- Needed: 10,000 a year of the load-side outer half of a crossed roller bearing, which also holds the gearbox's output seal.
- Datum z = 0 is its load-side end; the output face of the gearbox lies 0.5 mm in front.
- Joint with the rear half at z = 11, which is also the roller plane: rollers 5 x 4.8 on a 62 circle, at 45 degrees either way, up to 2.2 kN each. The rear half is 85 across. An O-ring 71 x 1 seals the joint.
- Seal: 58 x 70 x 6, pressed in from z = 0.
- Inner ring turning inside: 61.4 across.
- Screws on 79, heads 5.5 across and 3 high: sixteen M3 x 20 must reach z = 24, four M3 x 12 must reach z = 16. No head may pass the output face.
- Dusty air outside, grease inside.

Both screw lengths put the head seat at z = 4 (24 − 20 and 16 − 12). The heads then end at z = 1, behind the output face.

That leaves a 73 mm boss around the 70 mm seal seat, with a 1.5 mm wall. The heads pass the boss with 0.25 mm to spare, so the corner there has only a 0.2 mm radius. The seal stops on a shoulder at z = 6, and behind it a 62.6 mm land clears the inner ring.

The raceway is a 45 degree flank that opens at the joint to 69.07 mm. Between it and the screw holes fits the O-ring groove, 71 to 74 mm and 0.75 deep.

Roller contact calls for 100Cr6 at 60 HRC. The ring is turned from tube, drilled and grooved soft, hardened, then ground on raceway, joint and seal seat. Nothing pilots it on the other half; the rollers centre it.

CAD program (CadQuery, mm):

```python
"""Front bearing ring. The load-side half of the outer ring, with the seat of the lip seal. The rollers centre it on the other half."""

from math import sqrt
import cadquery as cq

FRONT_RING_AT = 0.5
SCREW_SEAT_AT = 4.5
ROLLERS_AT = 11.5
EDGE = 0.3
LEAD_IN = 0.5
ROOT_R = 0.4
FINE_R = 0.2
BODY_D = 85
HOUSING_PCD = 79
HOUSING_SCREWS = 16
JOINING_SCREWS = 4
JOINING_ANGLE = 180 / HOUSING_SCREWS
HOUSING_HOLE_D = 3.4
ROLLER_PCD = 62
ROLLER_D = 5
RACE_HALF = ROLLER_D / sqrt(2)  # half the diagonal of the square raceway
OUTER_LAND_D = 62.6
SEAL_BOSS_D = 73
SEAL_D, SEAL_W = 70, 6  # lip seal 58 x 70 x 6
SPLIT_GROOVE = (71, 74, 0.75)
FRONT_RING_H = ROLLERS_AT - FRONT_RING_AT
SCREW_SEAT_Z = SCREW_SEAT_AT - FRONT_RING_AT


def rims(*corners):
    """Picks the round edges at the given corners (diameter, z)."""
    return lambda e: any(
        abs(e.radius() - d / 2) < 1e-3 and abs(e.Center().z - z) < 1e-3 for d, z in corners
    )


RACE_TOP_D = ROLLER_PCD + 2 * RACE_HALF
OUTER_MOUTH = (RACE_TOP_D - OUTER_LAND_D) / 2
FRONT_RING_SECTION = [
    (SEAL_D, 0),
    (SEAL_BOSS_D, 0),
    (SEAL_BOSS_D, SCREW_SEAT_Z),
    (BODY_D, SCREW_SEAT_Z),
    (BODY_D, FRONT_RING_H),
    (RACE_TOP_D, FRONT_RING_H),
    (OUTER_LAND_D, FRONT_RING_H - OUTER_MOUTH),
    (OUTER_LAND_D, SEAL_W),
    (SEAL_D, SEAL_W),
]

ring = (
    cq.Workplane("XZ")
    .polyline([(d / 2, z) for d, z in FRONT_RING_SECTION])
    .close()
    .revolve(360, (0, 0), (0, 1))
)

ring = ring.edges("%CIRCLE").filter(rims((SEAL_D, 0))).chamfer(LEAD_IN)
ring = (
    ring.edges("%CIRCLE")
    .filter(
        rims(
            (SEAL_BOSS_D, 0),
            (BODY_D, SCREW_SEAT_Z),
            (BODY_D, FRONT_RING_H),
            (OUTER_LAND_D, SEAL_W),
        )
    )
    .chamfer(EDGE)
)
ring = ring.edges("%CIRCLE").filter(rims((SEAL_BOSS_D, SCREW_SEAT_Z))).fillet(FINE_R)
ring = ring.edges("%CIRCLE").filter(rims((SEAL_D, SEAL_W))).fillet(ROOT_R)

result = (
    ring.faces(">Z")
    .workplane(origin=(0, 0, 0))
    .circle(SPLIT_GROOVE[1] / 2)
    .circle(SPLIT_GROOVE[0] / 2)
    .cutBlind(-SPLIT_GROOVE[2])
    .polarArray(HOUSING_PCD / 2, 0, 360, HOUSING_SCREWS)
    .hole(HOUSING_HOLE_D)
    .polarArray(HOUSING_PCD / 2, JOINING_ANGLE, 360, JOINING_SCREWS)
    .hole(HOUSING_HOLE_D)
)
```
